This part sits on the back of a right hand and guides four sliders, one per finger, over position sensors. Datum: middle of the hand's back; distances run from the wrist.

- Hand: 80 mm radius, 80 mm wide, 95 mm long; 1 mm straps lie between.
- Slider lines: at 72 mm, they stand -22, -7, 8 and 23 mm round the arc (plus toward the little finger), 5° apart, falling 8° to the knuckles, leaning -10, -3, 4 and 10°.
- Sliders: 45 mm travel, centred at 72 mm, stopped at both ends, removable. Shoe 10 × 16 × 1.4 mm, its sole 2.6 mm above the straps' outer face at 102 mm. Above it, a 3 mm fin, 2 mm thumbward, and a central 5 mm boss.
- Sensor strips: 7 × 0.5 × 55 mm, surface 0.3 mm below the sole, leads toward the wrist from a potted end of 4.5 × 1.7 × 3 mm, its top flush with the strip's.
- Rod pull: 2.8 N, 68° off the line.
- A strap is sewn on at the thumb edge, 71 to 76 mm.
- One two-lead lamp per finger.
- 10 a year.

The sliders need four true slots on a curved base, and ten parts a year suit filament printing in PLA. The part prints standing on its wrist edge. The slots then lie within 12° of upright and need no supports.

The base is a 1.6 mm shell of 81 mm inner radius, which leaves room for the 1 mm straps. Four rails, 13 mm wide and about 63 mm long, stand on it. Wedges lift them toward the wrist to give the 8° fall, and webs join them where they run close.

Each T-slot is 10.4 × 1.8 mm, so the shoe has 0.2 mm of play on every face. The lips are 1.2 mm thick, ample for 2.8 N. The gap between them narrows at the front and catches the 5 mm boss there. The wrist end stays open for strip and slider, and a screw hole through one lip takes the rear stop.

Two 1.5 mm holes take the strap's stitches. Small blocks beside the rails hold the lamp leads; their undersides grow out at 45°, so they print unsupported.

CAD program (CadQuery, mm):

```python
"""Right back plate.

Origin in the wrist, 15 mm below the middle of the hand's back (Y = -15).
X toward the little finger, Y into the palm, Z to the fingertips; it prints with Z up.
"""

import math
import cadquery as cq

FINGERS = ("index", "middle", "ring", "little")
ACROSS = dict(zip(FINGERS, (-1.5, -0.5, 0.5, 1.5)))
PITCH = 2.54  # between a lamp's two leads
CROWN_R, CROWN_Y = 80, 65  # the arch of the back of the hand, and its axis
FINGER_TRAVEL = 45
STRIP_W = 7
STRIP_T = 0.5
POTTING_W = 4.5
POTTING_T = 1.7
SHELL_T = 1.6
FIT = 0.2
SHOE_W, SHOE_T, SHOE_L, WIPER_BOSS_D = 10, 1.4, 16, 5
RAIL_W, BED_H, LEDGE_H, LIP_T, RIB_CHAMFER = 13, 1.8, 2.4, 1.2, 0.8
SHOE_H = LEDGE_H + FIT
RAIL_H = SHOE_H + SHOE_T + FIT + LIP_T
RAIL_BACK, RAIL_FRONT = 12, 5
RAIL_TILT, RAIL_UPRIGHT, WEDGE_H = 8, 4, 11
WEB_W, WEB_TO = 3, -10  # joins neighbouring rails where they run close, at the wrist end
STOP_X, STOP_D, STOP_L, STOP_HOLE, STOP_PILOT, STOP_BOSS_D = 4.9, 2.2, 8, 2.4, 1.7, 5.4
RAIL_X, RAIL_Z, RAIL_PITCH, RAIL_FAN = 0.5, 72, 15, 5
PLATE_FROM = RAIL_Z - FINGER_TRAVEL / 2 - RAIL_BACK
PLATE_OUTLINE = [(-35, 101), (-35, 84), (-28.5, PLATE_FROM), (26.5, PLATE_FROM), (32.5, 86), (33, 97)]
RIM_OUTLINE, RIM_H = [(-34, 86), (-28.5, 45), (-27.3, 45), (-32.8, 86)], 0.8
PLATE_CORNER = 2
PLATE_BEVEL = 0.5
STITCH_D = 1.5
PLATE_STITCHES = [(-28.5, 71), (-29.2, 76)]
LED_X, LED_H, LED_Z, LED_SEAT = -8.8, 5, 19, 1.8
FIN_T = 3
FIN_X = -2
STRAP_T = 1


def crown_y(x):
    return CROWN_Y - math.sqrt(CROWN_R**2 - x * x)


def rail_foot(finger):
    """On the back plate's underside, below the middle of a finger's rail."""
    roll = math.degrees((RAIL_X + ACROSS[finger] * RAIL_PITCH) / (CROWN_R + STRAP_T))
    return cq.Location((0, CROWN_Y, RAIL_Z), (0, 0, roll)) * cq.Location(
        (0, -CROWN_R - STRAP_T, 0), (0, ACROSS[finger] * RAIL_FAN, 0)
    )


def rail_place(finger):
    """Under the middle of the digit's travel, in the hand's frame: -Y up from the skin, Z along the travel."""
    reach = (FINGER_TRAVEL + SHOE_L) / 2
    return (
        rail_foot(finger)
        * cq.Location((0, 0, reach), (0, 0, -ACROSS[finger] * RAIL_UPRIGHT))
        * cq.Location((0, 0, 0), (-RAIL_TILT, 0, 0))
        * cq.Location((0, 0, -reach))
    )


def stop_plane(stroke):
    """The screw that closes a rail at the wrist end, in the rail's frame."""
    return cq.Workplane("XZ", origin=(STOP_X, -RAIL_H, -(stroke + SHOE_L + STOP_D) / 2))


def led_place(finger):
    """At the ends of the lamp's leads, in the hand's frame."""
    return rail_foot(finger) * cq.Location((LED_X, -LED_H, LED_Z))


FIN_PLANE = cq.Plane((0, 0, 0), (0, 0, 1), (1, 0, 0))  # x along the digit, y up from the skin


def rail_block(stroke, depth):
    """Long at the wrist end, where it is cut off flush with its plate."""
    return (
        cq.Workplane()
        .box(RAIL_W, RAIL_H + depth, stroke + RAIL_FRONT + RAIL_BACK + 4, centered=(True, False, False))
        .translate((0, -RAIL_H, -stroke / 2 - RAIL_BACK - 4))
        .faces("<Y").edges("|Z").chamfer(RIB_CHAMFER)
        .faces(">Z").edges("<Y").chamfer(RIB_CHAMFER - 0.2)
        .union(stop_plane(stroke).circle(STOP_BOSS_D / 2).extrude(-(RAIL_H + depth - 1.5)))
    )


def rail_hollow(stroke):
    """A T-slot for the slider's shoe above a closed bed for the strip. The lips close in at the front and stop the wiper's boss"""
    back, front = -stroke / 2 - RAIL_BACK - 5, stroke / 2 + RAIL_FRONT + 2 * FIT
    fin_side, fin_face, boss_side = FIN_X - FIN_T / 2 - FIT, FIN_X + FIN_T / 2 + FIT, WIPER_BOSS_D / 2 + FIT
    stop = stroke / 2 + WIPER_BOSS_D / math.sqrt(2)
    potting_front = -stroke / 2 - RAIL_FRONT

    bed = (
        cq.Workplane("XZ", origin=(0, -BED_H, 0))
        .rect(STRIP_W + 2 * FIT, 2 * front)
        .extrude(RAIL_H - LIP_T - BED_H)
    )
    shoe = (
        cq.Workplane("XZ", origin=(0, -LEDGE_H, (back + front) / 2))
        .rect(SHOE_W + 2 * FIT, front - back)
        .extrude(SHOE_T + 2 * FIT)
    )
    slot = (
        cq.Workplane("XZ", origin=(0, -LEDGE_H, 0))
        .polyline([
            (fin_side, back),
            (boss_side, back),
            (boss_side, stop - boss_side),
            (fin_face, stop - fin_face),
            (fin_face, front),
            (fin_side, front),
        ])
        .close()
        .extrude(RAIL_H)
    )
    potting = (
        cq.Workplane("XZ", origin=(0, POTTING_T - BED_H - STRIP_T + FIT / 2, (back + potting_front) / 2))
        .rect(POTTING_W + 2 * FIT, potting_front - back)
        .extrude(POTTING_T + 2 * FIT)
    )
    return (
        bed.union(shoe)
        .union(slot)
        .union(potting)
        .union(stop_plane(stroke).circle(STOP_HOLE / 2).extrude(-(RAIL_H - LEDGE_H)))
        .union(stop_plane(stroke).circle(STOP_PILOT / 2).extrude(-(STOP_L + 0.5)))
    )


def arched(outline, inner, thickness, corner, bevel=0):
    """A plate that follows the back of the hand."""
    plan = cq.Sketch().polygon(outline + outline[:1]).vertices().fillet(corner).reset()
    arch = cq.Workplane(origin=(0, CROWN_Y, 0)).circle(inner + thickness).circle(inner).extrude(120)
    plate = cq.Workplane("XZ").placeSketch(plan).extrude(30).intersect(arch)
    if bevel:
        skin_side = plate.faces().sort(lambda f: f.Area())[-2:].sort(lambda f: f.Center().y)[-1]
        plate = skin_side.edges().chamfer(bevel)
    return plate


def lamp_seat():
    """A block on the thumb's side of a rail that takes the ends of a lamp's leads; it grows from the plate at 45 degrees."""
    return (
        cq.Workplane(FIN_PLANE)
        .workplane(offset=0.6 - 3)
        .polyline([(LED_SEAT, 1.5), (-1, 1.5), (-2.5 - LED_H, -LED_H), (LED_SEAT, -LED_H)])
        .close()
        .extrude(6)
        .cut(cq.Workplane().box(PITCH + 0.8, 1, LED_SEAT + 1, centered=(True, True, False)))
    )


def make_right_back_plate():
    inner = CROWN_R + STRAP_T
    shell = arched(PLATE_OUTLINE, inner, SHELL_T, PLATE_CORNER, PLATE_BEVEL)
    rim = arched(RIM_OUTLINE, inner + SHELL_T / 2, SHELL_T / 2 + RIM_H, 0.4)
    block = rail_block(FINGER_TRAVEL, WEDGE_H).val()
    hollow = rail_hollow(FINGER_TRAVEL).val()
    seat = lamp_seat().val()
    web = (
        cq.Workplane()
        .box(WEB_W, RAIL_H + WEDGE_H, FINGER_TRAVEL, centered=False)
        .translate((RAIL_W / 2 - 0.2, RIB_CHAMFER + 0.2 - RAIL_H, WEB_TO - FINGER_TRAVEL))
        .val()
    )
    stitch = cq.Workplane("XZ").circle(STITCH_D / 2).extrude(STRAP_T + SHELL_T + 0.5).val()

    part = cq.Workplane()
    for finger in FINGERS:
        part = part.union(block.moved(rail_place(finger)))
        part = part.union(seat.moved(led_place(finger)))
    for finger in FINGERS[:-1]:
        part = part.union(web.moved(rail_place(finger)))

    part = (
        part.cut(cq.Workplane(origin=(0, CROWN_Y, 0)).circle(inner + SHELL_T / 2).extrude(120))
        .cut(cq.Workplane().box(200, 200, PLATE_FROM, centered=(True, True, False)))
        .union(shell)
        .union(rim)
    )

    for finger in FINGERS:
        part = part.cut(hollow.moved(rail_place(finger)))
    for x, z in PLATE_STITCHES:
        part = part.cut(stitch.moved(cq.Location((x, crown_y(x), z), (0, 0, math.degrees(x / inner)))))
    return part


result = make_right_back_plate()
```
